- The backbone of a laser welding head: it joins two optics blocks to the robot's bracket and keeps them in line.
- Datum: middle of the bracket's screw pattern; z runs up along the beam, y across.
- Bracket, on the rear: four M8 screws at y = ±13, z = ±15, coming from behind; 6 mm dowels at z = ±22. The bracket is 50 wide.
- Upper block, on the front, 90 wide, z = 335 to 455: M6 threads at y = ±36, z = 365 and 425; dowels at z = 347 and 443.
- Lower block, on the front, 90 wide, z = −85 to 55: M6 threads at y = ±36, z = −33 and 35; dowels at z = −75 and 37.
- The wrist passes behind: keep within 20 mm of the blocks' faces.
- Load: 260 N sideways at the nozzle tip, z = −327.
- Spatter, heat; 80 a year.

A beam path split over two blocks stays straight only if one piece locates both. So this is one flat bar, 90 wide, 560 long and 12 thick, with all six dowel holes reamed in it.

A knock at the nozzle brings 260 × 0.327 = 85 N m to the bracket. Between the M8 holes and the edges, 74 × 12 of section is left. It sees about 48 MPa, which 6061-T6 takes easily. Twelve millimetres also gives the bracket's M8 screws one and a half diameters of thread, so no nuts are needed between the optics.

The blocks' M6 screws come from behind, in counterbores 6.5 deep, and their heads lie below the surface. They sit at ±36, outside the 50 wide bracket, so either joint can be undone without the other. Milling from both sides suits this: threads and dowels from the front, counterbores from the rear. Anodising protects the faces.

The model, in CadQuery:

```python
"""Head plate.

The origin lies on the beam, 205 above the middle of the bracket's screw pattern and 45 in front of the plate's front face; x runs to the front, z up.
The bracket's own holes are given in its frame, where x runs down and z to the front.
"""

import cadquery as cq


def grid(us, vs):
    return [(u, v) for u in us for v in vs]


CLEAR = {3: 3.4, 4: 4.5, 5: 5.5, 6: 6.6, 8: 9, 10: 11, 12: 13.5, 16: 17.5, 20: 22}  # ISO 273

BLOCK = 45
HEAD_PLATE_T = 12
BRACKET_HOLES = grid((190, 220), (-13, 13))
BRACKET_DOWELS = [(183, 0), (227, 0)]
BOTTOM, TOP = -288, 272
SPLITTER_BACK_TAPS = grid((-36, 36), (160, 220))
GLASS_BACK_TAPS = grid((-36, 36), (-170, -238))
SPLITTER_DOWELS, GLASS_DOWELS = [(0, 142), (0, 238)], [(0, -168), (0, -280)]
HEAD_PLATE_TAPS = [(y, -x) for x, y in BRACKET_HOLES]
HEAD_PLATE_DOWELS = [(y, -x) for x, y in BRACKET_DOWELS] + SPLITTER_DOWELS + GLASS_DOWELS
HEAD_PLATE_HOLES = SPLITTER_BACK_TAPS + GLASS_BACK_TAPS

front = cq.Workplane("YZ", origin=(-BLOCK, 0, 0))
back = cq.Workplane("YZ", origin=(-BLOCK - HEAD_PLATE_T, 0, 0))

result = (
    front.moveTo(0, (BOTTOM + TOP) / 2)
    .rect(2 * BLOCK, TOP - BOTTOM)
    .extrude(-HEAD_PLATE_T)
    .edges("|X")
    .fillet(6)
    .copyWorkplane(front)
    .pushPoints(HEAD_PLATE_TAPS)
    .hole(8)
    .pushPoints(HEAD_PLATE_DOWELS)
    .hole(6)
    .pushPoints(HEAD_PLATE_HOLES)
    .hole(CLEAR[6])
    # the screw heads sink into the back
    .copyWorkplane(back)
    .pushPoints(HEAD_PLATE_HOLES)
    .circle(11 / 2)
    .cutBlind(6.5)
)
```
